- This part joins the fixed side of a robot joint's strain wave drive to the plate that carries it.
- Datum: the plate's face; + is toward the output, in mm.
- Plate: 46 H7 bore, at least 8 thick. Six M3 screws on a 65 circle come through it into the drive housing.
- Circular spline: 40 h7, from -3 to +2, with six M2.5 screws on a 35 circle, put in from behind.
- A motor adapter with a 39.98 nose follows behind the spline and must be concentric with it.
- The flexspline, 27.7 across, passes through and turns.
- Output bearing: outer ring 58, its face at +12.45 and 2 wide; the seal inside it lies 0.3 back and must not be touched. The housing, 72 across with a 58 bore, starts at +7.3.
- A hub, 49 across, turns inside from +10.
- Torque: 3.3 N m, peak 8. Eight a year.

Everything here depends on concentricity, so one turned ring carries all the seats. A 40 H7 bore, 9 mm deep, centres both the spline and the adapter's nose. It is turned in the same chucking as the 45.96 mm spigot that enters the plate.

The spigot leaves only 3 mm of wall round the spline. Steel C45 is about three times as stiff as aluminium there and expands like the bearing.

A 5 mm web closes the bore. The spline seats on it, and its M2.5 screws get two diameters of thread. The web's 30 mm hole clears the flexspline by 1.1 mm all round.

The flange is 71 mm across and 7 mm thick, with six 3.4 mm holes. It ends 0.3 mm short of the housing, so the M3 screws clamp the bearing. In front a rim, 57.96 mm outside and 53 inside, centres the housing and presses only on the outer ring. The turning hub has 2 mm of room inside it.

The part in build123d (millimetres):

```python
"""Spline ring. Its spigot centres the drive on the plate; its one 40 H7 bore centres both the circular spline and the motor's adapter."""

import math
from build123d import *

DRIVE_D = 72
DRIVE_PCD = 65
RING_T = 7
MAIN_BEARING, BEARING_AT, LIP_D = (45, 58, 7), 12.5, 54  # 6809
PRELOAD = 0.1
SPLINE_AT = 2
CUP_D = 28
RING_SPIGOT = (46, 7)  # in the plate's bore
CLEAR = {2: 2.4, 2.5: 2.9, 3: 3.4, 4: 4.5, 5: 5.5, 6: 6.6, 8: 9}
FIT = 0.04
LEAD = 0.5
Z = Vector(0, 0, 1)
ON = (Align.CENTER, Align.CENTER, Align.MIN)


def polar(radius, angle, z=0):
    return Vector(radius * math.cos(math.radians(angle)), radius * math.sin(math.radians(angle)), z)


def ring(pcd, count, z=0, start=0):
    return [polar(pcd / 2, start + 360 * k / count, z) for k in range(count)]


def facing(point, way):
    return Location(Plane(Vector(point), z_dir=way))


def corner(point):
    return vertices().sort_by_distance(Vector(point[:2]))[0]


def turned(*points):
    """Revolves a half section of (diameter, z); a third number is that corner's chamfer."""
    with BuildSketch(Plane.XZ) as section:
        Polygon(*[(p[0] / 2, p[1]) for p in points], align=None)
        for d, z, *size in points:
            if size:
                chamfer(corner((d / 2, z)), size[0])
    revolve(section.sketch, Axis.Z)


def bore(points, along, d, depth, lead=0):
    with Locations(*[facing(p, along) for p in points]):
        Cylinder(d / 2, depth, align=ON, mode=Mode.SUBTRACT)
        if lead:
            Cone(d / 2 + lead, d / 2, lead, align=ON, mode=Mode.SUBTRACT)


STRAIN_OD = 40  # circular spline outer diameter, h7
STRAIN_PCD = 35  # its bolt circle

pilot, seat, spigot, low = MAIN_BEARING[1] - FIT, BEARING_AT - PRELOAD / 2, RING_SPIGOT[0] - FIT, -RING_SPIGOT[1]
with BuildPart() as body:
    turned((STRAIN_OD, low, LEAD), (spigot, low, LEAD), (spigot, 0), (DRIVE_D - 1, 0, 0.3), (DRIVE_D - 1, RING_T, 0.3), (pilot, RING_T), (pilot, seat, LEAD), (LIP_D - 1, seat), (LIP_D - 1, RING_T),
           (CUP_D + 2, RING_T), (CUP_D + 2, SPLINE_AT), (STRAIN_OD, SPLINE_AT))
    bore(ring(DRIVE_PCD, 6), Z, CLEAR[3], RING_T)
    bore(ring(STRAIN_PCD, 6), Z, 2.5, RING_T)

result = body.part
```
